After each fill a small tray slides 100 mm sideways under a raised lance, 40 mm in diameter, and catches the last drops of oil. With the tray's underside as datum, the lance's tip hangs at 55 mm and a fixed plate at 75; drawn aside, the tray must leave the lance free to pass, with the outer face of its leading end 45 mm from the lance's axis. This part is the trough, closed by a 6 mm plate at the leading end, which also holds the guide rods, and by a thin sheet at the far end. Forty a year, hosed down.

The leading end has to pass under the tip at 55 mm, so the trough is only 38 mm high there and clears it by 17. The far end never gets under the lance. It can rise to 60 mm, still 15 below the fixed plate, and holds back the oil that sloshes when the tray stops. The side walls slope between the two.

The trough is 122 mm long. After the 100 mm stroke the lance hangs well inside, with about 29 mm to the leading plate and more to the far end. A width of 100 mm leaves almost 30 on each side. Up to its low end it holds about 0.4 litres.

One piece of 2 mm 304 sheet, laser-cut and folded up along two sides, gives floor and walls with no seam along the bottom. Only the two ends need tight welds, and then it is pickled.

CAD program (FreeCAD, mm):

```python
"""Drip tray. A trough, high at its far end; a plate is welded tight over each end."""

import FreeCAD as App
import Part
from FreeCAD import Vector

SHEET_T, SHEET_BEND = 2, 2
TRAY_L = 122
TRAY_W = 100
TRAY_HIGH = 60
TRAY_LOW = 38


def block(x, y, z, radius):
    """A box between the limits x, y and z, its two bottom edges along x rounded."""
    box = Part.makeBox(x[1] - x[0], y[1] - y[0], z[1] - z[0], Vector(x[0], y[0], z[0]))
    edges = [e for e in box.Edges if e.BoundBox.ZMax < z[0] + 0.01 and e.BoundBox.YLength < 0.01]
    return box.makeFillet(radius, edges)


def pan(w, h, t, r, height):
    """Sheet w x h over all on z = 0, with flanges of the given height folded up at +Y and -Y."""
    outside = block((-w / 2, w / 2), (-h / 2, h / 2), (0, height), r + t)
    inside = block((-w / 2, w / 2), (t - h / 2, h / 2 - t), (t, height), r)
    return outside.cut(inside)


tray = pan(TRAY_L, TRAY_W, SHEET_T, SHEET_BEND, TRAY_HIGH)
slope = Part.Face(Part.makePolygon([
    Vector(TRAY_L / 2, -TRAY_W, TRAY_LOW),
    Vector(TRAY_L / 2, -TRAY_W, TRAY_HIGH),
    Vector(20 - TRAY_L / 2, -TRAY_W, TRAY_HIGH),
    Vector(TRAY_L / 2, -TRAY_W, TRAY_LOW),
]))
tray = tray.cut(slope.extrude(Vector(0, 2 * TRAY_W, 0)))

result = tray
Part.show(result)
```
